Design the carrying handle for the left side of a 29.5 kg plug-in electrical box. The fitter steadies the box by it and pulls the box off its trunking.

- The wall is 1.2 mm sheet with a 2 mm plate behind it. It has two 5.5 mm holes, one 100 mm above the other, reached from inside.
- Round each hole, outside, lies a sealing washer 10 mm across and 1 mm thick. It needs a flat seat over its whole face, because the box is IP55.
- Pull: 300 N, level and along the wall, at right angles to the line through the holes.
- Fingers must fit between grip and wall.
- It may stand out from the wall by up to 130 mm, but leverage on the thin wall should stay small.
- Factory use, with knocks and damp.
- Volume: 2,000 a year.

A round bar bent to a U does the whole job: two feet, two legs and a grip in one piece. It is 10 mm S235, the same diameter as the sealing washers, so each sawn end covers its washer.

- **Reach:** the grip's outer side is 32 mm from the wall. That leaves 22 mm behind it for fingers and 90 mm between the legs. Standing further out would only add leverage on the sheet.
- **Strength:** with the whole pull at mid-grip, 300 N x 100 mm / 4 = 7.5 N m on a section of 98 mm³ gives 76 MPa, a third of yield.
- **Bends:** 15 mm radius on the centre line, 1.5 diameters, which mild steel bar takes cold. They leave 11 mm of straight leg at each foot.
- **Threads:** M5, 10 mm deep, so they lie within the straight part. They are blind and take screws from inside, so no screw head shows outside.

It is powder coated black against damp.

The model, in CadQuery:

```python
"""Handle."""

import cadquery as cq

SEAL_T = 1
GRIP_D = 10
GRIP_SPAN = 100
GRIP_OUT = 32
GRIP_BEND = 15
GRIP_TAP = 10


def holes(d, places, depth):
    return cq.Workplane("YZ").pushPoints(places).circle(d / 2).extrude(-depth)


reach, half = GRIP_OUT - SEAL_T - GRIP_D / 2, GRIP_SPAN / 2
path = (
    cq.Workplane("XZ")
    .moveTo(0, -half)
    .lineTo(GRIP_BEND - reach, -half)
    .tangentArcPoint((-reach, GRIP_BEND - half), relative=False)
    .lineTo(-reach, half - GRIP_BEND)
    .tangentArcPoint((GRIP_BEND - reach, half), relative=False)
    .lineTo(0, half)
)
handle = (
    cq.Workplane("YZ", origin=(0, 0, -half))
    .circle(GRIP_D / 2)
    .sweep(path)
    .cut(holes(5, [(0, -half), (0, half)], GRIP_TAP))
    .cut(holes(4.2, [(0, -half), (0, half)], GRIP_TAP + 3))
)

result = handle
```
